A wheelchair's caster wheel turns on an M8 bolt between the two cheeks of a printed nylon fork. This part fills the way between wheel bearing and bolt head on one side, and between bearing and nut on the other.

- From the wheel's middle, the bearing's side face is at 14 mm. The cheek runs from 17.5 to 25 mm, and its hole can be made to suit.
- The bearing is a 608. Its inner ring is 12.5 mm across at the face; nothing may touch the outer ring. Inside the hub a steel spacer joins the inner rings of the wheel's two bearings, and takes the bolt's pull from one to the other.
- The bolt's head is 14 mm across and the nut 13 mm across flats.
- The bolt is tightened to 15 N m and must stay tight for years.
- The wheel carries about 330 N at rest.

Make 20 a year.

At 15 N m an M8 bolt pulls about 15 / (0.2 x 0.008) = 9.4 kN. Under a 14 mm head that would press nylon with some 90 MPa, and it would yield and let the bolt go slack. So the clamping force must bypass the cheek.

The spacer therefore runs right through it, 11 mm long, from the bearing at 14 mm to the cheek's outer face at 25 mm. Head and nut bear on its end.

It is a plain ring of C45, parted from bright bar and ground to length. The outside is 11.11 mm: smaller than the inner ring's 12.5, so it can't rub the outer ring, and covered by head and nut. With an 8.1 mm bore its 45 mm² see about 206 MPa, which C45 bears. But the fillet under an M8 head can reach 9.2 mm across: on a sharp-edged bore the head would ride on the edge, not on the end, and the bolt would slacken as the edge gave way. So the bore has a chamfer of 0.6 mm at 45° at both ends, to 9.3 mm across. The ends then keep 29 mm² and see about 323 MPa, which bright-drawn C45, with a yield point near 500 MPa, still bears. The wheel's weight presses the cheek with only 2 MPa.

The model, in FreeCAD:

```python
"""Fork spacer. The origin is on the bolt's axis at one end of the ring, not at the wheel's middle; both ends are alike."""

import FreeCAD as App
import Part
from FreeCAD import Vector

BEARINGS = {"608": (8, 22, 7, 12.5), "6001": (12, 28, 8, 17.1), "6201": (12, 32, 10, 18.4)}  # bore, outside, width, inner ring
CASTER_HUB_W = 28
FORK_HALF = 25
CROWN_LIP = 7
STEM_WASHER = 2
BORE_CHAMFER = 0.6  # clears the fillet under the bolt's head
STEEL_SPACERS = {  # outside, bore and length
    "Stem spacer": (15.875, 12.1, CROWN_LIP), "Stem washer": (15.875, 12.1, STEM_WASHER),
    "Hub spacer": (11.112, 8.1, CASTER_HUB_W - 2 * BEARINGS["608"][2]), "Fork spacer": (11.112, 8.1, FORK_HALF - CASTER_HUB_W / 2)}


def ring(outside, bore_d, length, start=0):
    base = Vector(0, 0, start)
    sleeve = Part.makeCylinder(outside / 2, length, base)
    return sleeve.cut(Part.makeCylinder(bore_d / 2, length, base))


spacer = ring(*STEEL_SPACERS["Fork spacer"])
circles = [e for e in spacer.Edges if isinstance(e.Curve, Part.Circle)]
bore_edges = sorted(circles, key=lambda e: e.Curve.Radius)[:2]  # the bore's two edges
spacer = spacer.makeChamfer(BORE_CHAMFER, bore_edges)

result = spacer
Part.show(result)
```
